This link joins a robot's shoulder to its elbow. Datum: the shoulder axis, with the arm upright; x forward, z up, y along the axis from the robot's middle plane.

- Shoulder reducer: output Ø200 at y 135; twelve M12 on Ø160, at ±8° and ±24° about 0°, 120° and 240°; Ø10 dowel at x 56. Its Ø232 case reaches y 122.
- Elbow reducer: z 820, output Ø156 at y 164; nine M10 on Ø120, at 0° and ±19° about the same angles; Ø8 dowel at x 42. Its Ø222 flange and screws reach y 136, its Ø186 case y 154.
- Neighbouring links end at y 108. Outside radius 168 round the shoulder, where a stop dog can swing between the buffers, the link there ends at y 80.
- Shoulder buffers strike at radius 181, y 95.5, 20 mm beside the centreline, with 65 kN.
- Elbow stop pin: Ø22, 50 deep from y 112, at x -88, z 715; 32 kN at y 96.
- Peak moment 3,900 N m.
- An Ø24 cable bundle runs inside, entering and leaving at the back. Its clamps there take M6 screws at x ±24, z 160 and 690, and an earth lead one at x 62, z 195.
- For mastering, an Ø6 pin passes from each neighbouring link into the arm, at x 0, z 181 and z 687.
- 300 yearly.

A closed box resists bending and twist and hides the cables, so the arm is a cored sand casting. It is 152 mm wide at the waist and 108 mm deep, with walls of 8 to 9 mm; between the elbow's recess and the cable room, machining leaves about 5 mm. Even the full 3,900 N m gives only about 23 MPa at the waist, so stiffness sets the section.

The stops decide the material. A cast dog, 40 x 26 mm, meets the shoulder buffers and bends at 65,000 x 16.5 / 6,930 = 155 MPa. Ductile iron yields at about 320 MPa; cast aluminium, at 180, would leave little.

Each reducer sinks into a recess and bolts to a web 20 mm thick under the screw heads. An H7 seat centres it, and a radial slot takes the dowel. Both joints are milled in one set-up, which keeps the axes parallel.

The two cable windows, 56 x 110 mm, lie on the centreline of the back wall, where bending stress is lowest.

The model, in build123d:

```python
"""Upper arm."""

import math
from dataclasses import dataclass
from functools import cache
from build123d import *

UPPER_ARM = 820
DRAFT = 1.5


def across_y(y, way=1, x=0, z=0):
    return Plane((x, y, z), x_dir=(1, 0, 0), z_dir=(0, way, 0))


def across_z(z, way=1, x=0, y=0):
    return Plane((x, y, z), x_dir=(1, 0, 0), z_dir=(0, 0, way))


def polar(radius, angle):
    return radius * math.cos(math.radians(angle)), radius * math.sin(math.radians(angle))


def radial(on, radius, angle, height):
    """A face on the rim of something round that stands on a plane."""
    return Plane(on.from_local_coords((*polar(radius, angle), height)), x_dir=on.z_dir, z_dir=on.from_local_coords((*polar(1, angle), 0)) - on.origin)


def circle_of(count, pcd, start=0):
    return tuple(polar(pcd / 2, start + 360 * k / count) for k in range(count))


def corners(u, v):
    return (u, v), (-u, v), (-u, -v), (u, -v)


CLEAR = {3: 3.4, 4: 4.5, 5: 5.5, 6: 6.6, 8: 9, 10: 11, 12: 13.5, 20: 22}
CENTRE = ((0, 0),)
STOCK = 3  # on cast faces that are machined
LEAD_IN = 0.8
EDGE_BREAK = 0.5
PLAY = 0.04
SLOT_ROOM = 2  # a dowel's slot is this much longer than wide
GAUGE_D = 6


@dataclass(frozen=True)
class Holes:
    """Like holes in a face whose normal points out of the metal. kind: drill, tap, fine (tapped 1.5) or ream; head: a counterbore's diameter and depth."""

    face: Plane
    at: tuple
    d: float
    depth: float
    kind: str = "drill"
    through: bool = False
    head: tuple = ()

    def places(self, lift=0):
        return [self.face.location * Pos(u, v, lift) for u, v in self.at]


@dataclass(frozen=True)
class Seat:
    """A round machined face or bore, depth below its mouth. cored: the hole that is already there; fit: H7, with a lead-in; boss: what stays standing in its middle."""

    mouth: Plane
    d: float
    depth: float
    cored: float = 0
    fit: bool = False
    lead: float = LEAD_IN
    boss: float = 0


@dataclass(frozen=True)
class Flat:
    """A machined pad with round corners; the metal above it is taken away up to clear."""

    face: Plane
    width: float
    height: float
    radius: float
    clear: float = STOCK + 1


@dataclass(frozen=True)
class DowelSlot:
    """A blind slot along its mouth's u axis, which points at the pilot or the other dowel: it clocks the piece and leaves their distance free"""

    mouth: Plane
    dowel: float
    depth: float

    @property
    def width(self):
        return self.dowel + PLAY


@dataclass(frozen=True)
class Rim:
    """The round edge of a machined face. gap: the angle about the face's u axis over which other metal adjoins it."""

    face: Plane
    radius: float
    gap: float = 0


@dataclass(frozen=True)
class Reducer:
    """The output face is z = 0 and the input side is +z. The case's flange runs from z = front to z = seat."""

    name: str
    kg: float
    ratio: float
    flange: float
    pilot: float
    front: float
    seat: float
    length: float
    output: float
    case_screws: tuple  # size, count, pitch circle
    output_screw: int
    output_at: tuple
    dowel: tuple  # diameter, radius
    crank: tuple = ()  # radius, journal, planet gear
    bore: float = 0

    @property
    def case_at(self):
        return circle_of(*self.case_screws[1:], 180 / self.case_screws[1])

    @property
    def dowel_at(self):
        return ((self.dowel[1], 0),)

    @property
    def output_ring(self):
        """Mean diameter of the O-ring in the output face; a strain wave unit has it inside the screws."""
        return self.output - 10 if self.crank else 2 * self.dowel[1] - 14

    @property
    def output_holes(self):
        return Holes(across_z(0, -1), self.output_at, self.output_screw, 2 * self.output_screw, "tap")


@dataclass(frozen=True)
class StopPin:
    """A solid pin that stands deep in a bored seat; a set screw in a groove near its tail keeps it there. wall: from its axis to the screw's mouth."""

    d: float
    high: float
    deep: float
    screw: int
    wall: float

    @property
    def groove(self):
        """Floor diameter and ends."""
        return self.d - 3, 4 - self.deep, 5 + self.screw - self.deep

    def seat(self, face):
        return Seat(face, self.d, self.deep, 0, True)

    def hole(self, face, angle):
        return Holes(radial(face, self.wall, angle, sum(self.groove[1:]) / 2), CENTRE, self.screw, self.wall - self.d / 2 + 1, "tap", True)


J3_PIN = StopPin(22, 26, 50, 6, 19)


def gauge_hole(face, at=CENTRE, depth=8, through=False):
    """For mastering: at J2, the shoulder, and J3, the elbow, one pin passes through the neighbouring link into this hole."""
    return Holes(face, at, GAUGE_D, depth, "ream", through)


def between_cranks(radius, *angles):
    return tuple(polar(radius, post + angle) for post in (0, 120, 240) for angle in angles)


R2 = Reducer("cycloidal reducer 161:1, 1960 N m", 26, 161, flange=280, pilot=232, front=40, seat=68, length=108, output=200, case_screws=(12, 12, 257),
             output_screw=12, output_at=between_cranks(80, -24, -8, 8, 24), dowel=(10, 56), crank=(48, 24, 72))
R3 = Reducer("cycloidal reducer 121:1, 784 N m", 13, 121, flange=222, pilot=186, front=36, seat=56, length=82, output=156, case_screws=(8, 12, 205),
             output_screw=10, output_at=between_cranks(60, -19, 0, 19), dowel=(8, 42), crank=(37, 18, 56))


def output_bolts(r, face, thick, head=()):
    """Bolt holes for a reducer's output, from the face that it bears on."""
    back = Plane(face.offset(-thick).origin, x_dir=face.x_dir, z_dir=-face.z_dir)
    return Holes(back, r.output_at, CLEAR[r.output_screw], thick, through=True, head=head)


def output_slot(r, face):
    """The pilot centres a reducer's output, and its dowel only clocks it."""
    return DowelSlot(Plane(face.location * Pos(*r.dowel_at)), r.dowel[0], r.dowel[0] + 2)


def grease_ports(face, at, thick):
    return Holes(face, at, 10, thick, "tap", True)


J2_OUTPUT_Y = 135
STRUT_Y = (52, 80)
DOG, DOG_FOOT, DOG_R, DOG_Y, J2_GAUGE_R = (40, 26), (66, 36), 183, STRUT_Y[1] + 4, 181  # J2's stop dog on the upper arm
HUB_Y, ARM_FRONT, ARM_PARTING, ARM_BACK, ARM_WALL = 112, 120, 172, 228, 8
HUBS = ((0, 150), (UPPER_ARM, 124))  # height and radius
WAIST = ((112, 70), (76, 520), (82, 760))  # half width at three heights
J3_OUTPUT_Y, HUB_WEB, HUB_RELIEF, HUB_PORTS = 164, 20, (68, 3), ((-16, 0), (16, 0))
ARM_COVER = across_y(ARM_FRONT, -1, 0, 542)
ARM_WINDOWS, ARM_WINDOW, WINDOW_SCREWS = (275, 600), (56, 110), corners(34, 56)  # the harness goes in and out at the back
ARM_CLAMPS = (160, 690)
J3_PIN_R, J3_PIN_ANGLE, J3_GAUGE_R = 137, 230, 133
J3_PIN_AT = polar(J3_PIN_R, J3_PIN_ANGLE)
J3_PIN_FACE = across_y(HUB_Y, -1, J3_PIN_AT[0], UPPER_ARM + J3_PIN_AT[1])
CLAMP_SCREWS = ((-24, 0), (24, 0))
J2_WEB, J3_WEB = across_y(J2_OUTPUT_Y, -1), across_y(J3_OUTPUT_Y, -1, 0, UPPER_ARM)
J3_PIN_FLAT = Flat(J3_PIN_FACE, 52, 52, 24)
ARM_SEATS = {
    "J2 hub": Seat(across_y(HUB_Y, -1), 2 * HUBS[0][1] + 4, 0, R2.pilot),
    "J3 hub": Seat(across_y(HUB_Y, -1, 0, UPPER_ARM), 2 * HUBS[1][1] + 4, 0, R3.flange),
    "J2 case": Seat(across_y(HUB_Y, -1), R2.pilot + 6, J2_OUTPUT_Y - HUB_Y - 8, R2.output - 8),
    "J2 output": Seat(J2_WEB.offset(8), R2.output, 8, HUB_RELIEF[0], True),
    "J3 flange": Seat(across_y(HUB_Y, -1, 0, UPPER_ARM), R3.flange + 5, 28, R3.pilot - 2),
    "J3 case": Seat(across_y(HUB_Y + 28, -1, 0, UPPER_ARM), R3.pilot + 6, J3_OUTPUT_Y - HUB_Y - 35, R3.output - 8),
    "J3 output": Seat(J3_WEB.offset(7), R3.output, 7, HUB_RELIEF[0], True),
    "pin": J3_PIN.seat(J3_PIN_FACE),
}
ARM_HOLES = {
    "J2 output": output_bolts(R2, J2_WEB, HUB_WEB + 2, (20, 2)),
    "J3 output": output_bolts(R3, J3_WEB, HUB_WEB + 2, (18, 2)),
    "J2 grease": grease_ports(across_y(J2_OUTPUT_Y + HUB_WEB + 2), HUB_PORTS, HUB_WEB + 2 - HUB_RELIEF[1]),
    "J3 grease": grease_ports(across_y(J3_OUTPUT_Y + HUB_WEB + 2, 1, 0, UPPER_ARM), HUB_PORTS, HUB_WEB + 2 - HUB_RELIEF[1]),
    "cover": Holes(ARM_COVER, circle_of(4, 62), 4, ARM_WALL, "tap", True),
    "pin": J3_PIN.hole(J3_PIN_FACE, J3_PIN_ANGLE),
    "windows": Holes(across_y(ARM_BACK), tuple((u, v - z) for z in ARM_WINDOWS for u, v in WINDOW_SCREWS), 4, ARM_WALL, "tap", True),
    "earth": Holes(across_y(ARM_BACK), ((62, -195),), 6, ARM_WALL, "tap", True),
    "clamps": Holes(across_y(ARM_BACK), tuple((u, -z) for z in ARM_CLAMPS for u, _ in CLAMP_SCREWS), 6, ARM_WALL + 3, "tap", True),
    "J2 gauge": gauge_hole(across_y(DOG_Y, -1), ((0, J2_GAUGE_R),), 10),
    "J3 gauge": gauge_hole(across_y(HUB_Y + 2, -1), ((0, UPPER_ARM - J3_GAUGE_R),)),
}
ARM_SLOTS = {"J2": output_slot(R2, J2_WEB), "J3": output_slot(R3, J3_WEB)}
HUB_TAPER, EAR_SPAN = 1.7, 34  # by its draft a hub is this much smaller at its face; the angle that the stop pin's ear takes of J3's
ARM_RIMS = {"J2 hub": Rim(ARM_SEATS["J2 hub"].mouth, HUBS[0][1] - HUB_TAPER),
            "J3 hub": Rim(Plane(ARM_SEATS["J3 hub"].mouth.location * Rot(0, 0, J3_PIN_ANGLE)), HUBS[1][1] - HUB_TAPER, EAR_SPAN)}


def outline(points):
    """A face through corners (u, v), or (u, v, radius) where they are rounded."""
    points = list(points)
    if sum(a[0] * b[1] - a[1] * b[0] for a, b in zip(points, points[1:] + points[:1])) < 0:
        points.reverse()
    with BuildSketch() as sketch:
        Polygon(*(p[:2] for p in points), align=None)
        for u, v, radius in (p for p in points if len(p) > 2):
            fillet(sketch.vertices().sort_by_distance((u, v, 0))[0], radius)
    return sketch.face()


def hull(r0, length, r1):
    """Two circles on the u axis and the tangents between them."""
    angle = math.degrees(math.acos((r0 - r1) / length))
    (u0, v0), (u1, v1) = polar(r0, angle), polar(r1, angle)
    with BuildSketch() as sketch:
        with BuildLine():
            ThreePointArc((u0, v0), (-r0, 0), (u0, -v0))
            Line((u0, -v0), (length + u1, -v1))
            ThreePointArc((length + u1, -v1), (length + r1, 0), (length + u1, v1))
            Line((length + u1, v1), (u0, v0))
        make_face()
    return sketch.face()


def round_face(d, u=0, v=0):
    return Pos(u, v) * Face(Wire.make_circle(d / 2))


def turn(profile, on=Plane.XY, mode=Mode.ADD):
    """Revolves a profile of (radius, height) about the plane's normal."""
    half = Plane(on.origin, x_dir=on.x_dir, z_dir=-on.y_dir)
    revolve(half * outline(profile), Axis(on.origin, on.z_dir), mode=mode)


def disc(d, low, high, on=Plane.XY, bore=0, mode=Mode.ADD):
    turn([(bore / 2, low), (d / 2, low), (d / 2, high), (bore / 2, high)], on, mode)


def prism(face, low, high, on=Plane.XY, mode=Mode.ADD):
    extrude(on.offset(low) * face, high - low, dir=on.z_dir, mode=mode)


def oblong(width, height, radius, u=0, v=0):
    return outline([(u + a, v + b, radius) for a, b in corners(width / 2, height / 2)])


def drafted(face, low, parting, high, on=Plane.XY, edge=0):
    """A solid that is widest at the parting and has draft toward both ends. edge: the radius round both ends, or round (low, high)."""
    halves = []
    for end, radius in zip((low, high), edge if isinstance(edge, tuple) else (edge, edge)):
        if end != parting:
            way = 1 if end > parting else -1
            with BuildPart() as half:
                prism(face, *sorted((end, parting)))
                draft(half.faces().filter_by(Plane.XY, reverse=True), across_z(parting, way), DRAFT)
                if radius:
                    fillet(half.faces().filter_by(Plane.XY).sort_by(Axis.Z)[min(0, -way)].edges(), radius)
            halves.append(half.solid())
    return on * (halves[0].fuse(halves[1]).solid() if halves[1:] else halves[0])


def bore(*seats):
    for s in seats:
        r, lead = s.d / 2, s.lead * s.fit
        turn([(s.boss / 2, -s.depth), (r, -s.depth), *([(r, -lead), (r + lead, 0)] if lead else []), (r + lead, STOCK + 1), (s.boss / 2, STOCK + 1)], s.mouth, Mode.SUBTRACT)


def drill(*patterns):
    for h in patterns:
        cutters = [Solid.make_cylinder(d / 2, depth + 0.5, Plane.XY.offset(-depth)) for d, depth in filter(None, ((h.d, h.depth + h.through * 0.5), h.head))]
        for cutter in cutters:
            add([at * cutter for at in h.places()], mode=Mode.SUBTRACT)


def drill_points(*patterns):
    """The cone that the drill leaves under a blind hole."""
    for h in patterns:
        r = h.d / 2 - 0.1 * (h.kind == "ream")
        for at in h.places(-h.depth):
            turn([(0, -0.6 * r), (r, 0), (0, 0)], Plane(at), Mode.SUBTRACT)


def skim(face, on, height=STOCK + 1):
    """Takes the stock off a cast face."""
    prism(face, 0, height, on, Mode.SUBTRACT)


def flatten(*flats):
    for f in flats:
        skim(oblong(f.width, f.height, f.radius), f.face, f.clear)


def slot(*slots):
    for s in slots:
        prism(key_face(s.width, s.width + SLOT_ROOM), -s.depth, 0, s.mouth, Mode.SUBTRACT)


def machined_outline(part, on):
    """The outer edges of the part's face in a plane; of several faces, that nearest the plane's origin."""
    level = [face for face in part.faces().filter_by(GeomType.PLANE).filter_by(on) if abs(on.to_local_coords(face.center()).Z) < 0.01]
    return min(level, key=lambda face: (face.center() - on.origin).length).outer_wire()


def arm_side(inset=0):
    """The upper arm's waisted shank, seen along J2."""
    with BuildSketch() as side:
        with BuildLine():
            left, right = (ThreePointArc(*((way * (u - inset), v) for u, v in WAIST)) for way in (-1, 1))
            Line(left @ 0, right @ 0)
            Line(left @ 1, right @ 1)
        make_face()
    return side.face()


@cache
def upper_arm_body():
    side_view = across_y(0, -1)
    with BuildSketch() as side:
        add([arm_side(), *(round_face(2 * r - 8, 0, z) for z, r in HUBS)])
        for (low, high), radius in (((60, 150), 130), ((UPPER_ARM - 120, UPPER_ARM - 50), 45)):
            fillet([v for v in side.vertices() if low < v.Y < high], radius)
    with BuildPart() as arm:
        add(drafted(side.face(), -ARM_BACK, -ARM_PARTING, -ARM_FRONT, side_view, edge=13))
        for (z, r), web in zip(HUBS, (J2_OUTPUT_Y, J3_OUTPUT_Y)):
            hub = across_y(0, 1, 0, z)
            turn([(0, HUB_Y - STOCK), (r - HUB_TAPER, HUB_Y - STOCK), (r, ARM_PARTING), (r - 0.5, ARM_PARTING + 16, 3), (0, ARM_PARTING + 16)], hub)
            turn([(0, web + HUB_WEB + 2), (r - 28, web + HUB_WEB + 2, 12), (r - 24, ARM_BACK + 1), (0, ARM_BACK + 1)], hub, Mode.SUBTRACT)
            turn([(0, HUB_Y), (HUB_RELIEF[0] / 2 + 1, HUB_Y), (HUB_RELIEF[0] / 2 - 1, web + HUB_RELIEF[1], 3), (0, web + HUB_RELIEF[1])], hub, Mode.SUBTRACT)
        # the reducers' recesses
        turn([(0, 100), (R2.pilot / 2, 100), (R2.pilot / 2 - 1, J2_OUTPUT_Y - 11, 3), (R2.output / 2 - 3, J2_OUTPUT_Y - 11), (R2.output / 2 - 4, J2_OUTPUT_Y - STOCK, 2), (0, J2_OUTPUT_Y - STOCK)],
             across_y(0), Mode.SUBTRACT)
        turn([(0, 100), (R3.flange / 2, 100), (R3.flange / 2 - 1.5, HUB_Y + 25, 3), (R3.pilot / 2, HUB_Y + 25), (R3.pilot / 2 - 1, J3_OUTPUT_Y - 10, 3), (R3.output / 2 - 3, J3_OUTPUT_Y - 10),
              (R3.output / 2 - 4, J3_OUTPUT_Y - STOCK, 2), (0, J3_OUTPUT_Y - STOCK)], across_y(0, 1, 0, UPPER_ARM), Mode.SUBTRACT)
        # J2's stop dog, the boss of J3's gauge hole, and the ear of J3's stop pin
        add(drafted(oblong(*DOG_FOOT, 8, 0, DOG_R), -ARM_FRONT - 2, -ARM_FRONT - 2, -HUB_Y, side_view, edge=3))
        add(drafted(oblong(*DOG, 3, 0, DOG_R), -ARM_FRONT - 2, -ARM_FRONT - 2, -DOG_Y, side_view, edge=1.5))
        add(drafted(oblong(42, 22, 6, 0, UPPER_ARM - 132), -ARM_FRONT - 2, -ARM_FRONT - 2, -HUB_Y - 2, side_view, edge=2))
        ear = Pos(J3_PIN_AT[0], UPPER_ARM + J3_PIN_AT[1]) * Rot(0, 0, J3_PIN_ANGLE - 180) * hull(19, 30, 36)
        add(drafted(ear, -ARM_PARTING - 8, -ARM_PARTING, STOCK - HUB_Y, side_view, edge=(3, 0)) - across_y(0, 1, 0, UPPER_ARM) * Solid.make_cylinder(HUBS[1][1] - 8, ARM_BACK))
    return arm.part


@cache
def upper_arm_room():
    side_view = across_y(0, -1)
    with BuildSketch() as side:
        add(arm_side(ARM_WALL + 1))
        add([round_face(2 * r - 12, 0, z) for z, r in HUBS], mode=Mode.SUBTRACT)
        fillet(side.vertices(), 18)
    with BuildPart() as room:
        add(drafted(side.face(), ARM_WALL - ARM_BACK, -ARM_PARTING, -ARM_FRONT - ARM_WALL, side_view, edge=7))
        disc(50, -ARM_WALL - 2, 2, ARM_COVER)
        add(drafted(oblong(90, 80, 12, 0, DOG_R - 12), -ARM_FRONT - 20, -ARM_FRONT, -ARM_FRONT, side_view, edge=(8, 0)), mode=Mode.SUBTRACT)  # the wall is thick behind the dog
        for z in ARM_WINDOWS:
            prism(oblong(*ARM_WINDOW, 24, 0, z), -ARM_BACK - 2, ARM_WALL + 2 - ARM_BACK, side_view)
    return room.part


def key_face(width, length):
    return Pos(width / 2 - length / 2, 0) * hull(width / 2, length - width, width / 2)


with BuildPart() as arm:
    add(upper_arm_body())
    add(upper_arm_room(), mode=Mode.SUBTRACT)
    flatten(J3_PIN_FLAT)
    bore(*ARM_SEATS.values())
    chamfer([machined_outline(arm, rim.face).edges().sort_by(SortBy.LENGTH)[-1] for rim in ARM_RIMS.values()], EDGE_BREAK)
    slot(*ARM_SLOTS.values())
    drill(*ARM_HOLES.values())
    drill_points(*(holes for holes in ARM_HOLES.values() if holes.kind == "ream"))

result = arm.part
```
